- Leads heat from the underside of a round motor-drive board to an aluminium deck.
- Three share one board's 10 W, so each passes 3.3 W. The drop across it should stay under 6 K.
- Gap between board and deck: 3 mm.
- Datum: the board's centre, with x running out through the middle of the pad's place.
- The board ends at 48 mm radius, and the deck's central opening at 28.5 mm.
- A boss 6 mm across, which holds the board, stands at x = 43 mm.
- Solder joints press into the pad, so it must insulate and give way without straining the board.
- It has to stay in place while the board is lowered onto it.
- Need: 13,500 a year.

Uneven solder joints call for a soft filler, so I use ceramic-filled silicone of 5 W/mK, tacky on one side. The tack holds it on the deck during assembly.

The sheet is 3.5 mm thick, and the board squeezes it by 0.5 mm, which keeps contact over the whole face.

The pad is 17 x 36 mm, centred 38.5 mm out. A full rectangle's outer corners would lie at √(47² + 18²) = 50 mm, past the board's edge at 48, so they are cut off at a slant. A notch 7 mm wide, open to the outside, clears the boss by 0.5 mm a side.

That leaves 524 mm². The drop is 3.3 W x 0.003 m / (5 x 0.000524) = 3.8 K.

A flat outline with straight edges suits die cutting, which at 13,500 a year costs little more than the sheet.

The model, in build123d:

```python
"""Gap pad."""

import math
from dataclasses import dataclass
from build123d import *

CAP_EDGE = 2
CAP_RING_T = 3
BEARING_W = 7
SEAL_W = 4
CUP_WALL = 0.6
CAM_GAP = 0.7
BEARING_LIP, SNAP_RINGS = 2, {30: (29, 1.5, 2.3), 20: (19.2, 1.2, 1.75)}  # type SW, by shaft: groove, thickness, width
CARRIER_BOSS = 6
GAP_PAD_T, GAP_PAD_ROOM, GAP_PAD_R, GAP_PAD_L, GAP_PAD_W = 3.5, 3, 38.5, 17, 36
TIE_EDGE = 3.8
MAGNET_OUT = 1.5
HEAD_ROOM = 3
OUTPUT_HEAD_WAYS, ROTOR_HEAD_WAY = (0, 180), 320  # the mean of two opposite heads is free of the ring's run-out and side shift


@dataclass(eq=False)
class Joint:
    """One size of joint. z runs from the seam to the cap, and the branch points along x."""

    name: str
    d: float  # housing
    wall: float
    low: float  # seam to branch axis
    high: float  # branch axis to cap face
    rim_bore: float
    cap_ring_bore: float
    cap_pcd: float
    cap_m: float
    size: int  # strain wave unit
    mesh_d: float
    ring_d: float
    ring_pcd: float
    ring_m: float
    ring_screw_l: float
    groove_w: float
    flange_screw_l: float
    brim: float
    ring_top: float
    race_d: float
    spline_d: float
    spline_w: float
    spline_pcd: float
    spline_screws: int
    spline_screw_l: float
    web_front: float  # the wall across the housing
    web_t: float
    flange_t: float  # output flange
    pilot: float
    tube_d: float
    tube_bore: float
    journal: float  # rotor shaft
    shaft_bore: float
    bearing_d: float
    wave_h: float
    wave_n: float
    front_seal_d: float
    land: float
    web_seal_d: float
    web_seal_w: float
    cam_pcd: float
    cam_m: float
    cam_screws: int
    cam_screw_l: float
    flats: float
    stator_d: float  # motor
    stack: float
    key_l: float
    winding: float
    gap_d: float
    rotor_bore: float
    slots: int
    sleeve_wall: float
    plate_t: float  # rear plate
    plate_pcd: float
    plate_m: float
    brake_d: float
    brake_m: float
    brake_nm: float
    brake_sink: float
    standoff: float  # board
    standoff_pcd: float
    board_d: float
    board_flat: float
    motor_nm: float  # ratings
    rated: float
    peak: float
    speed: float
    grams: dict
    carrier_d: float = 0  # the board's carrier, where the bridges need cooling
    carrier_pcd: float = 0
    carrier_window: float = 0

    def __post_init__(j):
        j.top = j.low + j.high
        j.end = j.top - CAP_RING_T - CAP_EDGE
        j.web_rear = j.web_front + j.web_t
        j.cam_rear = j.web_front - CAM_GAP
        j.ring_grip = j.ring_screw_l - j.ring_top
        j.groove_floor = j.ring_screw_l + j.ring_m + 0.3
        j.access_d = j.ring_m + 1
        j.brim_bore = j.race_d + 1
        j.register_top = j.flange_t + j.brim - CUP_WALL - 0.7
        j.hub_floor = j.flange_t + 3
        j.wave_seat = j.hub_floor + SEAL_W + 1
        j.front_bearing = j.wave_seat + j.wave_h
        j.stack_front = j.web_rear + j.ring_m + 1.5 + j.winding
        j.stack_rear = j.stack_front + j.stack
        j.drum_end = j.stack_rear + MAGNET_OUT + 0.5
        j.cam_grip = 1.8 * j.cam_m
        j.cam_seat = j.cam_rear - j.cam_grip + j.cam_screw_l
        j.sleeve_end = j.stack_rear + j.winding + 3
        j.plate_rear = j.sleeve_end + j.plate_t
        j.brake_face = j.plate_rear - j.brake_sink
        j.rear_bearing = j.brake_face - BEARING_W
        j.plate_front = j.rear_bearing - BEARING_LIP
        j.snap_groove, j.snap_t, j.snap_w = SNAP_RINGS[j.journal]
        j.hub_seat = j.brake_face + j.snap_t
        j.board_z = j.plate_rear + j.standoff
        j.deck = j.board_z - GAP_PAD_ROOM
        j.track_z = j.board_z - HEAD_ROOM
        j.brake_rear = j.track_z - 4
        j.brake_pcd = j.brake_d - 7
        j.brake_screw_l = 5 * math.floor((j.brake_rear - j.plate_rear + 2) / 5) + (j.standoff < 25)
        j.brake_seat = j.brake_face - 5.5 + j.brake_screw_l
        j.shaft_end = j.track_z - 2.5
        j.tube_end = j.board_z + 1
        j.stem = j.tube_d - 1
        j.output_track = j.tube_d / 2 + 5.5
        j.rotor_track = j.output_track + 7
        j.heads = [*[("Output", j.output_track, angle) for angle in OUTPUT_HEAD_WAYS], ("Rotor", j.rotor_track, ROTOR_HEAD_WAY)]
        j.tie_spot = (j.board_flat - TIE_EDGE, round(0.3 * j.board_flat) + 0.5)
        j.lead_r = j.stator_d / 2 - 4
        j.notch_r = j.lead_r - 2.5
        j.inlet_r, j.outlet_r, j.lead_plug_r = j.tube_d + 5, round(0.7 * j.board_flat), round(0.8 * j.board_flat)


LARGE = Joint(
    "Large", d=150, low=99, high=85, cap_ring_bore=127, cap_pcd=138, cap_m=3,
    wall=5, rim_bore=131, web_front=50, web_t=12, sleeve_wall=5,
    size=32, mesh_d=81, ring_d=142, ring_pcd=132, ring_m=5, ring_screw_l=45, groove_w=10, flange_screw_l=16, brim=4, ring_top=37, race_d=115,
    spline_d=110, spline_w=14, spline_pcd=100, spline_screws=12, spline_screw_l=20,
    flange_t=8, pilot=70, tube_d=22, tube_bore=18,
    journal=30, shaft_bore=24, bearing_d=42, wave_h=2, wave_n=80, front_seal_d=37, land=55, web_seal_d=63, web_seal_w=5, flats=28,
    cam_pcd=44, cam_m=4, cam_screws=6, cam_screw_l=50,
    stator_d=115, stack=30, key_l=28, winding=6.5, gap_d=87, rotor_bore=72, slots=24,
    plate_t=7, plate_pcd=123, plate_m=3, brake_d=90, brake_m=3, brake_nm=6, brake_sink=2,
    standoff=30, standoff_pcd=86, board_d=96, board_flat=42, carrier_d=112, carrier_pcd=103, carrier_window=36,
    motor_nm=5.2, rated=178, peak=433, speed=120,
    grams=dict(flexspline=330, outer=1060, inner=760, spline=450, cam=480, stack=659, windings=420, rotor=418, brake=950, hub=42, disc=55))


def gap_pad_outline():
    """The origin is the pad's centre, GAP_PAD_R out from the board's centre, and x runs on outward; the notch takes the boss that holds the board."""
    notch_y = CARRIER_BOSS / 2 + 0.5
    side = [(-GAP_PAD_L / 2, GAP_PAD_W / 2), (GAP_PAD_L / 2 - 4, GAP_PAD_W / 2), (GAP_PAD_L / 2, GAP_PAD_W / 4), (GAP_PAD_L / 2, notch_y), (LARGE.standoff_pcd / 2 - GAP_PAD_R - notch_y, notch_y)]
    return [(x, -y) for x, y in side] + side[::-1]


with BuildPart() as pad:
    with BuildSketch():
        Polygon(*gap_pad_outline(), align=None)
    extrude(amount=GAP_PAD_T)

result = pad.part
```
